The front bearing of a pump motor fixes the shaft lengthwise, and this part clamps the bearing's 80 mm outer ring against a shoulder in the motor's bracket. The ring stands 0.05 mm proud of a flat boss 108 mm across, which has three 6.6 mm holes evenly spaced on a 94 mm circle, with room for a screwdriver or key only on the side away from this part; the bearing's inner ring and a 43 mm shaft collar turn inside it at 2,900 rpm, and the winding leaves a space 108 mm across and 15 mm long. During the 15 bar pressure test the water pushes the 28 mm shaft, and with it the bearing, toward this part with 616 mm² × 1.5 = 0.92 kN; 3,000 are made a year.

The screws can only be turned from the far side of the bracket, so the cap itself has the threads: three M6, 12 mm long, twice the screw's diameter. At 7 N m each screw pulls with 7 / (0.2 × 0.006) = 5.8 kN. Three give 17 kN against the shaft's 0.92 kN.

One flat face does the clamping. It meets the bearing's ring first, takes up the 0.05 mm and then seats on the boss, so further tightening neither bends the cap nor squeezes the bearing more.

A recess 70 mm across and 2 mm deep keeps the face off the turning inner ring, and leaves the outermost 5 mm of the outer ring to press on. The 44 mm bore clears the shaft's collar by 0.5 mm all round.

The cap is 106 mm across, just inside the boss. It is cast in iron, which is stiff and holds the M6 threads, and turned on both sides.

The part in CadQuery (millimetres):

```python
"""Bearing cap."""

import cadquery as cq

COLLAR_D = 43
BEARING_CAP_D, BEARING_CAP_THICK, BEARING_CAP_CIRCLE, BEARING_CAP_ANGLES = 106, 12, 94, (90, 210, 330)
BEARING_CAP_RECESS = (70, 2)
BEARING_CAP_THREAD = 6

bore, recess, depth = COLLAR_D / 2 + 0.5, BEARING_CAP_RECESS[0] / 2, BEARING_CAP_RECESS[1]
cap = (
    cq.Workplane("XY")
    .circle(BEARING_CAP_D / 2)
    .extrude(BEARING_CAP_THICK)
    .faces(">Z")
    .edges()
    .fillet(1)
    .faces("<Z")
    .workplane(origin=(0, 0, 0))
    .cboreHole(2 * bore, 2 * recess, depth)
    .faces(">Z")
    .workplane(origin=(0, 0, 0))
    .polarArray(BEARING_CAP_CIRCLE / 2, 180, 360, len(BEARING_CAP_ANGLES))
    .hole(BEARING_CAP_THREAD)
)

result = cap
```
